Each folding arm of a 250 g quadcopter is a closed box; this is its upper half. Datum: rotor axis, seam z = 0, x outward; mm.

- Pivot post at x -58, 5.4 across, between shoulders at z -4.2 and 7.2. The arm swings in a slot for a beam 16 wide.
- Lower half: pod 37 across, beam 16 wide, with a rebate for a lip; round the pivot a cam 21 across, below the seam, with an 8 mm hole for the eye; vents under the motor; screws come up at (-21.5, ±8) and (-40, 0).
- Motor: 10 across at x -18, z 4 to 24; loses 1 W in hover and needs the propeller's wash. It must not creep upward.
- Motor holder: plate z 3 to 4, clamped at the first two screws; bearing tube 6.9 across on the rotor axis, up to z 22.
- Propeller blades pass above z 34.
- Two 1 mm leads leave beside the pivot.
- Lift 1 N at the rotor; a clip-on guard needs a hold.
- 400,000 a year, one part for all corners.

Lift puts 1 N x 58 mm = 58 N mm on the pivot, which is little, so mass decides: ABS, moulded with 0.9 mm walls.

The eye is a hub 7.8 mm across and 11 mm high, with 0.1 mm of play round the post. A web 1.3 mm thick carries the lift into it. The eye is open at its sides, so the leads pass on either hand and one part fits every corner.

The motor stands in a tower with six slots, 1.8 mm wide and 5 mm deep, open at the top to the propeller's wash. A pin from the tower's roof ends 0.2 mm above the motor and keeps it down. Two bosses end at z 4 and clamp the holder's plate; a third takes the beam's screw at the seam. The hole round the bearing tube leaves about 0.1 mm a side. Four notches in the pod's rim hold a guard. Slots, notches and bores all lie along the pull.

The part in build123d (millimetres):

```python
"""Arm top."""

import math
from functools import cache
from build123d import *

def both_flanks(half):
    """An outline that is symmetric about X, from its half at -y."""
    return [*half, *((x, -y, *rest) for x, y, *rest in reversed(half) if y)]


def oblong(x0, x1, y0, y1, radius=0):
    return [(x0, y0, radius), (x1, y0, radius), (x1, y1, radius), (x0, y1, radius)]


WALL = 0.9
LIP_PLAY, LIP_SHARE = 0.06, 0.7         # between the lip of one half shell and the rebate of the other; the lip's height in walls
DRAFT = 0.6
SLOPE = math.tan(math.radians(DRAFT))
ELBOW = -58
ARM_HALF = 8
ARM_TOP_Z = 7
ARM_BOTTOM_Z = -4
ARM_LEAN = 0.025                        # draft of the flanks, which bear on the ends of the slot that the arm swings in
POST_D, POST_JOINT_Z, HUB_D, PIVOT_PLAY = 5.4, 3.6, 7.8, 0.2
CAM_R = 10.5
POD_R = 18.5
POD_TOP_Z = 14
POD_TAPER = math.radians(13)            # of its straight flanks
pod_flank = lambda x: x * -math.tan(POD_TAPER) - POD_R / math.cos(POD_TAPER)
POD = both_flanks([(-28.5, -8.6, 1), (-25.5, pod_flank(-25.5), 2), (POD_R, pod_flank(POD_R), POD_R)])
POD_TOP = [(0, 0), (0.5, 12.2), (1.9, POD_TOP_Z)]
TOWER = [(8.2, 10), (8.1, 15), (7.25, 19.5), (7.1, 26.7), (6.2, 28)]      # radius, z
CROWN = [(14, 12), (14, 13.6), (5.2, 18), (5, 19.5)]
TOWER_SLOTS, TOWER_SLOT_DEPTH, GUARD_NOTCHES = 6, 5, (42, 122, -122, -42)
NECK_BLEND = 2.4
POD_SCREWS, BEAM_SCREW = [(-21.5, 8), (-21.5, -8)], (-40, 0)
MODULE = 0.4
PINION_TEETH = 9
GEAR_TEETH = 81
MOTOR_X = -MODULE * (PINION_TEETH + GEAR_TEETH) / 2
MOTOR_L = 20
MOTOR_Z = 4
HOLDER_TUBE_D = 6.9
SMALL = 1.7
PILOT = 0.8


def shifted(a, b, c, by):
    """Corner b of the run a, b, c, with both its sides moved to the left."""
    u, v = Vector(b[0] - a[0], b[1] - a[1]).normalized(), Vector(c[0] - b[0], c[1] - b[1]).normalized()
    return Vector(b[0], b[1]) + Vector(-u.Y - v.Y, u.X + v.X) * (by / (1 + u.dot(v))), u, v


def outline(corners, z=0.0, inset=0.0):
    """The sketch of an outline at height z, drawn in by inset."""
    runs = []
    for a, b, c in zip(corners[-1:] + corners[:-1], corners, corners[1:] + corners[:1]):
        corner, u, v = shifted(a, b, c, inset)
        corner += Vector(0, 0, z)
        if len(b) < 3 or not b[2]:
            runs.append([corner])
            continue
        turn = math.atan2(u.cross(v).Z, u.dot(v))
        radius, half = max(b[2] - inset * math.copysign(1, turn), 0.3), abs(turn) / 2
        reach = radius * math.tan(half)
        runs.append([corner - u * reach, corner + (v - u).normalized() * radius * (1 / math.cos(half) - 1), corner + v * reach])
    edges = []
    for run, following in zip(runs, runs[1:] + runs[:1]):
        edges += [Edge.make_three_point_arc(*run)] if len(run) == 3 else []
        edges += [Edge.make_line(run[-1], following[0])] if (run[-1] - following[0]).length > 1e-6 else []
    return Face(Wire(edges))


def inner(profile, wall):
    """A profile moved inward by wall; it then starts a little before the rim, so that it opens the shell there."""
    if not wall:
        return profile
    way = math.copysign(1, profile[-1][1] - profile[0][1])
    run = [(i, way * z) for i, z in profile]
    run.append((run[-1][0] + 10, run[-1][1]))
    lean, past = (run[1][0] - run[0][0]) / (run[1][1] - run[0][1]), abs(wall)
    moved = [shifted(a, b, c, -wall)[0] for a, b, c in zip(run, run[1:], run[2:])]
    return [(run[0][0] + wall * math.hypot(1, lean) - past * lean, way * (run[0][1] - past)), *((p.X, way * p.Y) for p in moved)]


def tub(corners, profile, wall=0.0):
    """An outline lofted along a profile; with wall, the room inside it (less than 0: its skin outside)."""
    return Solid.make_loft([outline(corners, z, inset).outer_wire() for inset, z in inner(profile, wall)], ruled=True)


def rib(corners, root, tip):
    """A drafted block that has its outline at the tip and grows toward the root."""
    return tub(corners, [(-SLOPE * abs(tip - root), root), (0, tip)])


def seam_lip(corners, wall, way, play=0.0):
    """All inside the middle of a wall, from the seam on: left by the room, it is the lip of one half shell; with play, it cuts the other's rebate."""
    inset = (wall + LIP_PLAY) / 2 - play
    return tub(corners, [(inset, -0.2 * way), (inset + 0.03, way * (LIP_SHARE * wall + 2 * play))])


def prism(corners, z0, z1):
    return Solid.extrude(outline(corners, z0), (0, 0, z1 - z0))


def turned(profile, at=(0, 0), wall=0.0):
    """A profile of (radius, z) revolved about the upright at a spot; with wall, the room inside it."""
    run = [(-i, z) for i, z in inner([(-r, z) for r, z in profile], wall)]
    section = Face(Wire.make_polygon([(r, 0, z) for r, z in [(0, run[0][1]), *run, (0, run[-1][1])]]))
    return Pos(*at) * Solid.revolve(section, 360, Axis.Z)


def boss(at, d, root, tip):
    """A drafted post or core pin, d across at its tip."""
    return turned([(d / 2 + SLOPE * abs(tip - root), root), (d / 2, tip)], at)


def pin(at, d, z0, z1):
    return Solid.make_cylinder(d / 2, abs(z1 - z0), Plane((*at, min(z0, z1))))


def pilot(at, screw, mouth, floor):
    """The pilot hole of a tapping screw, with its lead-in."""
    way, r = math.copysign(1, floor - mouth), screw * PILOT / 2 + 0.03
    return turned([(r + 0.25, mouth - 0.1 * way), (r, mouth + 0.3 * way), (r - SLOPE * abs(floor - mouth), floor)], at)


def beam(z, wall=0.0):
    way = math.copysign(1, z)
    return tub(oblong(ELBOW + (5.5 if way > 0 else 0) - 2 * wall, -20, -ARM_HALF, ARM_HALF), [(0, 0), (ARM_LEAN * (abs(z) - 1), z - way), (1, z)], wall)


@cache
def arm_top_body(wall=0.0):
    with BuildPart() as body:
        add([tub(POD, POD_TOP, wall), beam(ARM_TOP_Z, wall), turned(CROWN, wall=wall), turned(TOWER, (MOTOR_X, 0), wall)])
    return body.part


def arm_lips(play=0.0):
    """The arm top's lip round the pod and along the beam; with play, the lower half's rebate."""
    return [seam_lip(POD, WALL, -1, play), seam_lip(oblong(ELBOW + CAM_R + 3 - 5 * play, -20, -ARM_HALF, ARM_HALF), WALL, -1, play)]


BORE_R = (POST_D + PIVOT_PLAY) / 2


def arm_top_holes():
    """Slots of the motor tower, through which the rotor's wash cools the motor, notches for a propeller guard, and the upper end of the pivot's bore."""
    slots = [Location((MOTOR_X, 0, 0), 360 * k / TOWER_SLOTS) * rib(oblong(4.8, 8.5, -0.9, 0.9), 29, TOWER[-1][1] - TOWER_SLOT_DEPTH) for k in range(TOWER_SLOTS)]
    notches = [Rot(0, 0, angle) * rib(oblong(POD_R - 3.4, POD_R + 3, -1.1, 1.1), POD_TOP_Z + 1, POD_TOP_Z - 3) for angle in GUARD_NOTCHES]
    bore = turned([(BORE_R + 0.55, ARM_TOP_Z + 0.1), (BORE_R + SLOPE * 4, ARM_TOP_Z - 0.4), (BORE_R, POST_JOINT_Z)], (ELBOW, 0))
    return [*slots, *notches, bore]


with BuildPart() as arm:
    add([arm_top_body(), *arm_lips(), rib(oblong(MOTOR_X + 6, -4, -0.5, 0.5), POD_TOP_Z - 1, CROWN[-1][1] - 0.4)])
    with BuildSketch(Plane.XZ) as blend:      # between beam and pod
        neck = POD[0][0] + 0.5
        Polygon((neck - NECK_BLEND - 0.3, ARM_TOP_Z - 0.1), (neck, ARM_TOP_Z - 0.1), (neck, ARM_TOP_Z + NECK_BLEND), align=None)
    extrude(blend.sketch, amount=ARM_HALF - 1.2, both=True)
    add(arm_top_body(WALL), mode=Mode.SUBTRACT)
    # The eye is open at its sides, for the motor's leads
    plate = ARM_TOP_Z - WALL
    add([pin((ELBOW, 0), 2 * ARM_HALF - 2.2, plate, ARM_TOP_Z), prism(oblong(ELBOW, ELBOW + 8, 1.1 - ARM_HALF, ARM_HALF - 1.1), plate, ARM_TOP_Z), boss((ELBOW, 0), HUB_D, plate + 0.3, ARM_BOTTOM_Z)])
    # Web that carries the rotor's lift into the hub
    add([rib(oblong(ELBOW + HUB_D / 2 - 0.6, BEAM_SCREW[0] - reach, -0.65, 0.65), plate + 0.3, z) for reach, z in ((3.8, ARM_BOTTOM_Z + 1.8), (1.3, 0.4))])
    # Screw bosses and the pin that keeps the motor down
    add([boss(at, 3.6, POD_TOP_Z - WALL / 2, MOTOR_Z) for at in POD_SCREWS] + [boss(BEAM_SCREW, 3.6, plate + 0.3, 0), boss((MOTOR_X, 0), 1.6, TOWER[-1][1] - 0.5, MOTOR_Z + MOTOR_L + 0.2)])
    add([*(pilot(at, SMALL, MOTOR_Z, 12) for at in POD_SCREWS), pilot(BEAM_SCREW, SMALL, 0, plate), pin((0, 0), HOLDER_TUBE_D + 0.3, 17, 21), *arm_top_holes()], mode=Mode.SUBTRACT)
    add(turned([(BORE_R + 0.4, ARM_BOTTOM_Z - 0.05), (BORE_R + SLOPE * 8, ARM_BOTTOM_Z + 0.3), (BORE_R, POST_JOINT_Z)], (ELBOW, 0)), mode=Mode.SUBTRACT)

result = arm.part
```
